An 11.3 kg steel balance weight hangs in the nose of a wheeled robot. Design what holds it; the same part supports the front of the top plate. Datum: floor level on the centreline, x rearward.

- Weight: 344 mm wide, z = 148 to 288, rear face at x = -161. Four M8 threads in that face, at y = ±135, z = 170 and 256.
- Steel side walls: inner faces at y = ±193.
- Top plate: underside at z = 294, with countersunk M5 screws from above at x = -132, y = ±141. Nobody can hold a nut below.
- Room: 10 mm behind the weight, and 15 mm beyond y = ±100; within 12 mm of the top plate, back to x = -115.
- Load: bumps of 3 g.
- Painted with the chassis. 20 a year.

The weight needs a flat wall, and the top plate needs two ledges behind it. One sheet of 3 mm S235 gives both: a wall 385.8 mm wide and 140 mm high, with two tabs folded back from its upper edge. It is laser-cut, folded and welded between the side walls.

A 3 g bump puts 11.3 × 9.81 × 3 = 333 N on the wall, or 166 N at each pair of screws, 58 mm from the welded edge. The bending moment is 9.7 N m. Over a section of 140 × 3 mm that is 46 MPa, even before the bar stiffens it.

Four 9 mm holes let M8 screws in from behind, where there is room for their heads.

The tabs are 26 mm wide and end level with the top plate's underside. Each has a 7 mm hole for the collar of an M5 weld nut, so the screws go in from above with nothing to hold.

The model, in CadQuery:

```python
"""Front bulkhead. The model's x is the brief's y, its y is the height above the floor, and its z points rearward from the weight's rear face, at the brief's x = -161."""

import math
import cadquery as cq

CLEAR = {2: 2.4, 2.5: 2.9, 3: 3.4, 4: 4.5, 5: 5.5, 6: 6.6, 8: 9}  # ISO 273 medium
TOP, TOP_THICK = 300, 6
TUB_THICK, TUB_HALF, TUB_FRONT = 3, 196, -158
FRONT_SCREW = (-132, 141)  # into a tab of the bulkhead
BULKHEAD_BOTTOM, BULKHEAD_TAB = 148, 26  # across the tub, behind the nose
COUNTERWEIGHT_SCREWS = ((135, 170), (135, 256))  # y, z

EAVE = TOP - TOP_THICK
WELD_NUT_HOLE = {5: 7, 6: 8}  # DIN 929: the hole in the sheet

thick = TUB_THICK
half, top = TUB_HALF - thick - 0.1, EAVE - 2 * thick
screw = FRONT_SCREW[0] - TUB_FRONT - thick

# Its flat lies across the platform, with its front face at z = 0
wall = (
    cq.Workplane("XY", origin=(0, BULKHEAD_BOTTOM, 0))
    .box(2 * half, top - BULKHEAD_BOTTOM, thick, centered=(True, False, False))
    .edges("|Z and >Y")
    .chamfer(3)
    .faces(">Z")
    .workplane(origin=(0, 0, 0))
    .pushPoints([(side * y, z) for y, z in COUNTERWEIGHT_SCREWS for side in (-1, 1)])
    .hole(CLEAR[8])
)

# two tabs fold back under the top plate
inner, outer = thick, 2 * thick  # bend radii
c = math.sqrt(0.5)
tab = (
    cq.Workplane("YZ")
    .moveTo(top, 0)
    .threePointArc((top + outer * c, outer - outer * c), (top + outer, outer))
    .lineTo(top + outer, outer + screw + 10)
    .lineTo(top + inner, outer + screw + 10)
    .lineTo(top + inner, outer)
    .threePointArc((top + inner * c, outer - inner * c), (top, thick))
    .close()
    .extrude(BULKHEAD_TAB / 2, both=True)
    .edges("|Y and >Z")
    .chamfer(3)
)
nut_hole = (
    cq.Workplane("XZ", origin=(0, EAVE + 1, 0))
    .center(0, outer + screw)
    .circle(WELD_NUT_HOLE[5] / 2)
    .extrude(thick + 2)
)
tab = tab.cut(nut_hole)

result = wall
for y in (-FRONT_SCREW[1], FRONT_SCREW[1]):
    result = result.union(tab.translate((y, 0, 0)))
```
